- Guides eight 22–26 AWG wires onto contact forks under a 110 or LSA impact tool; ties the fork board into a jack housing.
- Datum, mm: x back from jack face, z up from nose underside, y from centre.
- Board: underside z 12.8, y ±8.85, to x 26.9.
- Forks: x 13.5, 17.3, 21.1, 24.9; y ±5.9; 2.7 x 0.4, tips 1.6 wide at z 1.0; grip z 2.0–4.1.
- Housing: ends x 11.4; pockets y 4.35–6.05, z 1.05–2.95, floor windows ending x 5.1; bar underside z 7.41. Plug reaches x 9.9.
- Contact holder: gate vestige to x 11.9, y 0, above z 11.4.
- Rear cover: shelf y ±1.9, z 9–10.8; hook x 14–16, to z 11.45, undercut 15°; pull 20 N.
- Caps: centred x 15.4, 23.0; seat z −1.5 and 4.1; grooves y ±3.9, z 1.7, 0.4 deep.
- Cable: 6.6 diameter.
- 1,000,000 yearly; UL 94 V-0.

Impact and snap-in clips call for a tough plastic, so this is injection-moulded PC V0, pulled along the towers. The groove above each ledge, at least 0.65 mm deep, would lock in that pull, so the mould needs a slide on each side, drawn outward along y before the part is ejected.

Two rows of five towers form the wire slots. Each slot has a 1.9 mm mouth, narrows from 0.88 to 0.8 mm and stops at z 4.1, the end of the fork's grip. A ledge at the same level backs the tool's knife. Blind pockets taper from 1.6 to 0.5 mm, guiding the forks in and leaving their arms room to spread.

Two clips, 1.5 x 1.2 mm, reach into the housing. Their barbs bend them 0.6 mm over about 6.5 mm: 1.5 x 1.2 x 0.6 / 6.5² = 2.6 % strain, once. A spigot under the housing's bar, with 0.06 mm of play, keeps the barbs in their windows.

A window in the web takes the cover's hook, and a front notch clears the holder's gate. Four domed pips, 0.3 mm proud, hold the caps. The cable still has 7.3 mm between them.

The model, in FreeCAD:

```python
"""Terminal block."""

import math
import FreeCAD as App
import Part
from FreeCAD import Vector

DRAFT, SHUT_OFF = 0.5, 3  # on walls, and where the halves of a mould shut on each other
LEAN, SHUT = math.tan(math.radians(DRAFT)), math.tan(math.radians(SHUT_OFF))
PLAY, ROOM = 0.05, 0.15  # between pieces that bear on each other, and pieces that pass
GATE_ROOM = 0.5
WIDTH = 18
WALL = 1.2
FLANGE_END = 11.4
ROOF_END = 26.9
BOARD_Z = 12.8
BOARD_HALF = 8.85
HOLDER_END = FLANGE_END
HOLDER_Z = 11.2
COMB_Z = 8.6
BLOCK_X, SLOT_PITCH, SLOT_W = FLANGE_END + 0.1, 3.8, 0.8
BLOCK_MID = (BLOCK_X + ROOF_END) / 2
SLOT_X = [BLOCK_MID + (i - 1.5) * SLOT_PITCH for i in range(4)]
TOWER_Z, TOWER_TIP, TOWER_OUT, MOUTH_W, MOUTH_H = -1.5, 7.95, 8.2, 1.9, 1.3
LEDGE_Z, LEDGE_TOP, GROOVE_Z, BASE_Z = 4.1, 6.2, 6.9, 7.5  # the slots end level with the ledge, on which the tool trims the wires
TOWER_IN, WEB_Z, POCKET_TIP, POCKET_MOUTH = 3.95, 10.85, 2.25, 1.6
PIP_X, PIP_Z, PIP_D, PIP_H = (BLOCK_MID - SLOT_PITCH, BLOCK_MID + SLOT_PITCH), 1.7, 1.5, 0.3
CLIP_Y, CLIP_Z, CLIP_X = (4.45, 5.95), 1.1, 5.05
SPIGOT_X, SPIGOT_HALF, SPIGOT_Z = 10.2, 3.5, (COMB_Z - 2 * WALL, COMB_Z - WALL - PLAY)
FORK_Y = 5.9
FORK_T = 0.4
FORK_W = 2.7
FORK_L = 11.8
FORK_TAPER = 4.5
SHELF_X, SHELF_HALF, SHELF_Z, UNDERCUT = 16, 1.9, (9, WEB_Z - PLAY), 15
BARB = 0.6
BARB_L = 2
ROWS = (1, -1)


def both_sides(half):
    """An outline that is symmetric about u = 0, from its one half."""
    return half + [(-u, v) for u, v in reversed(half)]


def prism(points, direction):
    """A closed outline, carried along a vector."""
    return Part.Face(Part.makePolygon(points + points[:1])).extrude(direction)


def side_prism(outline, start, end):
    """An outline in x and z, carried from one y to another."""
    return prism([Vector(x, start, z) for x, z in outline], Vector(0, end - start, 0))


def rectangle(y, z, w, t):
    """A level rectangle, centred on x = 0 and the given y."""
    corners = [(-w / 2, -t / 2), (w / 2, -t / 2), (w / 2, t / 2), (-w / 2, t / 2), (-w / 2, -t / 2)]
    return Part.makePolygon([Vector(u, y + v, z) for u, v in corners])


def field(half, x, deep, lean=0):
    """A symmetric outline in y and z, from its one half, carried along x. Its face starts at x and leans by so much on the way down."""
    top = half[0][1]
    return prism([Vector(x + (top - z) * lean, y, z) for y, z in both_sides(half)], Vector(deep, 0, 0))


def hook_face(z, play=0):
    """Side view of a point on the leaning face by which the shelf hooks into the block."""
    return SHELF_X + play + (z - WEB_Z) * math.tan(math.radians(UNDERCUT)), z


def pin_section(z):
    """The room over a pip at this height. Under the web, its three open sides lean for the shut-off."""
    grow = (min(z, WEB_Z) - PIP_Z) * SHUT
    inner, back = TOWER_IN - PIP_H - 0.1 - grow, TOWER_IN + 0.1 + (z - PIP_Z) * LEAN
    return rectangle((inner + back) / 2, z, PIP_D + 2 * grow, back - inner)


def block_cores():
    """The hollows of the block that open toward the board."""
    # Funnels that lead the forks to the wire slots, and leave their arms room to spread
    sections = [(0, FORK_W + 0.2, POCKET_MOUTH), (FORK_TAPER, FORK_W + 0.1, 1.1), (FORK_L + 0.3, POCKET_TIP, FORK_T + 0.1)]
    funnel = Part.makeLoft([rectangle(0, BOARD_Z - deep, w, t) for deep, w, t in sections], True, True)
    # Windows over the pips, and one for the hook of the rear cover
    pin = Part.makeLoft([pin_section(z) for z in (PIP_Z, WEB_Z, BOARD_Z)], True, True)
    front, low = SHELF_X - BARB_L - 2 * ROOM, SHELF_Z[1]
    window = side_prism([(front, low), hook_face(low, PLAY), hook_face(BOARD_Z, PLAY), (front, BOARD_Z)],
                        -SHELF_HALF - ROOM, SHELF_HALF + ROOM)
    # A notch in the front clears the gate of the contact holder
    notch = field([(1.1, BOARD_Z), (1, HOLDER_Z + 0.2)], HOLDER_END + GATE_ROOM + 0.05, -1, -LEAN)
    return [*[funnel.translated(Vector(x, side * FORK_Y, 0)) for x in SLOT_X for side in ROWS],
            *[pin.rotated(Vector(0, 0, 0), Vector(0, 0, 1), turn).translated(Vector(x, 0, 0)) for x in PIP_X for turn in (0, 180)],
            window, notch]


def block_front():
    """Half of the field over clips and spigot that is drawn upward with their backs; its edges lean for the shut-off."""
    low, high, inner, outer = CLIP_Z + WALL - 0.4, SPIGOT_Z[1] - 0.3, CLIP_Y[0] - 0.25, CLIP_Y[1] + 0.5
    return [(outer + (BOARD_Z - low) * SHUT, BOARD_Z), (outer, low), (inner, low), (inner - (high - low) * SHUT, high)]


def long_edges(shape):
    """The edges that run along x."""
    return [e for e in shape.Edges if e.BoundBox.XLength > 1]


# Two rows with a ledge outside, and the web between them
block = field([(TOWER_IN - 0.05, WEB_Z), (TOWER_IN + 0.05, TOWER_Z + 0.6), (TOWER_IN + 0.6, TOWER_Z), (TOWER_TIP - 0.3, TOWER_Z),
               (TOWER_TIP, TOWER_Z + 0.4), (TOWER_OUT, LEDGE_Z), (WIDTH / 2, LEDGE_Z), (WIDTH / 2, LEDGE_TOP),
               (TOWER_OUT, GROOVE_Z), (TOWER_OUT, BASE_Z), (BOARD_HALF, BASE_Z), (BOARD_HALF, BOARD_Z)],
              BLOCK_X, ROOF_END - BLOCK_X)
block = block.makeFillet(0.8, [e for e in long_edges(block) if abs(e.CenterOfMass.y) < TOWER_IN])
block = block.makeFillet(0.25, [e for e in long_edges(block) if abs(e.CenterOfMass.y) > BOARD_HALF + 0.1])

# Wall between socket and cable channel, which ends short of the slots and clear of the punch-down tool
edge = LEDGE_Z + 0.5
wall = side_prism([(BLOCK_X, BOARD_Z), (BLOCK_X, edge), (BLOCK_X + WALL - 0.1, edge), (BLOCK_X + WALL, BOARD_Z)],
                  -TOWER_IN - 0.2, TOWER_IN + 0.2)
block = block.fuse(wall)

# Draft on the ends, and four wire slots with their mouths
half, lean = (ROOF_END - BLOCK_X) / 2, (BOARD_Z - TOWER_Z) * LEAN
ends = side_prism(both_sides([(half - 0.4, TOWER_Z), (half - lean, TOWER_Z + 0.4), (half, BOARD_Z)]), -WIDTH, WIDTH)
slot = side_prism(both_sides([(MOUTH_W / 2, TOWER_Z), (SLOT_W / 2 + 0.04, TOWER_Z + MOUTH_H), (SLOT_W / 2, LEDGE_Z)]), -WIDTH, WIDTH)
block = block.common(ends.translated(Vector(BLOCK_MID, 0, 0)))
for x in SLOT_X:
    block = block.cut(slot.translated(Vector(x, 0, 0)))

# Two clips that tie the block to the nose, with draft on the face above them
block = block.fuse(field(block_front(), BLOCK_X, 0.4, -LEAN))
root, top, tip = BLOCK_X + 0.3, CLIP_Z + WALL, CLIP_X - BARB_L
for side in ROWS:
    clip = side_prism([(root, CLIP_Z), (root, top), (CLIP_X, top), (tip, top - 0.4),
                       (tip, CLIP_Z + 0.2), (CLIP_X - 0.4, CLIP_Z - PLAY - BARB), (CLIP_X, CLIP_Z - PLAY - BARB), (CLIP_X, CLIP_Z)],
                      side * CLIP_Y[0], side * CLIP_Y[1])
    block = block.fuse(clip)

# A spigot under the housing's bar, which keeps the clips down in their windows
spigot = side_prism([(root, SPIGOT_Z[0]), (root, SPIGOT_Z[1]), (SPIGOT_X + 0.3, SPIGOT_Z[1]),
                     (SPIGOT_X, SPIGOT_Z[1] - 0.3), (SPIGOT_X, SPIGOT_Z[0])], -SPIGOT_HALF, SPIGOT_HALF)
block = block.fuse(spigot)
for core in block_cores():
    block = block.cut(core)

# Four domed pips inside the towers, over which the caps snap on and off with about 20 N
for x in PIP_X:
    for side in ROWS:
        block = block.fuse(Part.makeSphere(PIP_D / 2, Vector(x, side * (TOWER_IN - PIP_H + PIP_D / 2), PIP_Z)))

result = block.removeSplitter()
Part.show(result)
```
